This piece takes the torque out of a planetary joint drive: 33.5 Nm at peak, in both directions. Heights are from the drive's mounting face, positive outward.

Its neighbours are:
- the inner ring of a crossed-roller bearing, 40 mm bore, from -1.5 to -9.5;
- the planet carrier, whose front plate bears on that ring at -9.5. It has three 4 mm pins at 12.5 mm radius, spaced 118.8°, 118.8° and 122.4°, and three M3 threads evenly spaced at 16.5 mm radius, one of them opposite the pin that lies between the two 118.8° gaps;
- a small bearing for the rotor's nose, 9 mm outside and 4 mm wide, at the inner end;
- the driven link, which sits at +5. It has a 12.02 mm centring bore, holes for those same pins, and six M4 screws evenly spaced on a 22 mm circle, two of them 30° either side of that same pin.

A fixed ring with a 44.4 mm bore surrounds it. Quantity: 80 a year.

The torque can go straight through. The carrier's three pins pass right through the flange and stand 3 mm proud as dowels for the link. Each carries 33.5 / 0.0125 / 3 = 893 N, so their holes are 3.98 mm, a press fit.

The flange is turned from 7075, because M4 threads and pin holes lie only 2 mm apart at the closest. Both bearing seats are cut in one chucking, which keeps rotor and output on one axis.

The 40 mm seat is 7.8 mm long for an 8 mm bearing. The three M3 screws to the carrier therefore clamp the inner ring between carrier and flange before the two can touch. Their heads sink just under the face, clear of the link.

The rim is 44 mm across and leaves a 0.2 mm gap to the fixed ring, which helps keep dirt out. The centre is closed, with a 2 mm high spigot for the link.

CAD program (build123d, mm):

```python
"""Output flange."""

from math import cos, radians, sin
from build123d import *

CLEAR = {2: 2.2, 2.5: 2.7, 3: 3.4, 4: 4.3, 5: 5.3}
SUNK = 2.24                                         # ISO 10642 head, times the thread
SEAT = 0.008                                        # interference of either bearing at its seat, on the diameter
LEAD = 0.3                                          # lead-in chamfer
OUT, OUT_D, OUT_PCD, SPIGOT_D, SPIGOT_H = 5, 44, 22, 12, 2
DOWEL_D = 4
DOWEL_R = 12.5
ROLLER_ID = 40
ROLLER_FRONT = -1.5
FLANGE_BACK = -9.3
SUN_TEETH = 11
RING_TEETH = 89
PLANET_STEPS = (0, 33, -33)                         # a planet meshes only at whole steps of 360 / (sun + ring teeth) degrees
CARRIER_POST_R = 16.5
PIN_GRIP = 0.02


def polar(radius, angle, centre=(0, 0)):
    return (centre[0] + radius * cos(radians(angle)), centre[1] + radius * sin(radians(angle)))


def ring_of(radius, count, start=0, centre=(0, 0)):
    return [polar(radius, start + 360 * k / count, centre) for k in range(count)]


OUT_SCREWS = ring_of(OUT_PCD / 2, 6)
CARRIER_POSTS = ring_of(CARRIER_POST_R, 3, 30)
DOWELS = [polar(DOWEL_R, 90 + 360 * step / (SUN_TEETH + RING_TEETH)) for step in PLANET_STEPS]
HIGH = (Align.CENTER, Align.CENTER, Align.MAX)


def chamfered(profile):
    """Corner points (r, z) of a turned profile; a third number breaks that corner."""
    points = []
    for k, corner in enumerate(profile):
        here = Vector(corner[:2])
        sides = [Vector(profile[(k + step) % len(profile)][:2]) for step in (-1, 1)]
        points += [here + (side - here).normalized() * corner[2] for side in sides] if len(corner) > 2 else [here]
    return [(p.X, p.Y) for p in points]


def half_section(profile):
    with BuildSketch(Plane.XZ) as section:
        Polygon(*chamfered(profile), align=None)
    return section.sketch


def drill(face, points, d, depth, mouth=0):
    """Holes into a face (a plane whose z points out of the piece, or the height of a top face), with a 90 degree mouth."""
    with Locations(face if isinstance(face, Plane) else Plane.XY.offset(face)), Locations(*points):
        Cylinder(d / 2, depth, align=HIGH, mode=Mode.SUBTRACT)
        if mouth:
            Cone(d / 2, mouth / 2, (mouth - d) / 2, align=HIGH, mode=Mode.SUBTRACT)


FLANGE_PROFILE = [(0, OUT + SPIGOT_H), (SPIGOT_D / 2 - 0.01, OUT + SPIGOT_H, LEAD), (SPIGOT_D / 2 - 0.01, OUT), (OUT_D / 2, OUT, 0.5), (OUT_D / 2, ROLLER_FRONT), (ROLLER_ID / 2 + SEAT / 2, ROLLER_FRONT),
                  (ROLLER_ID / 2 + SEAT / 2, FLANGE_BACK, LEAD), (4.5 - SEAT / 2, FLANGE_BACK, LEAD), (4.5 - SEAT / 2, FLANGE_BACK + 4), (3.5, FLANGE_BACK + 4), (3.5, OUT - 1), (0, OUT - 1)]

with BuildPart() as flange:
    revolve(half_section(FLANGE_PROFILE), Axis.Z)
    drill(OUT, OUT_SCREWS, 4, OUT - FLANGE_BACK)
    drill(OUT, DOWELS, DOWEL_D - PIN_GRIP, OUT - FLANGE_BACK)
    drill(OUT, CARRIER_POSTS, CLEAR[3], OUT - FLANGE_BACK, 3 * SUNK + 0.4)    # heads just under the face

result = flange.part
```
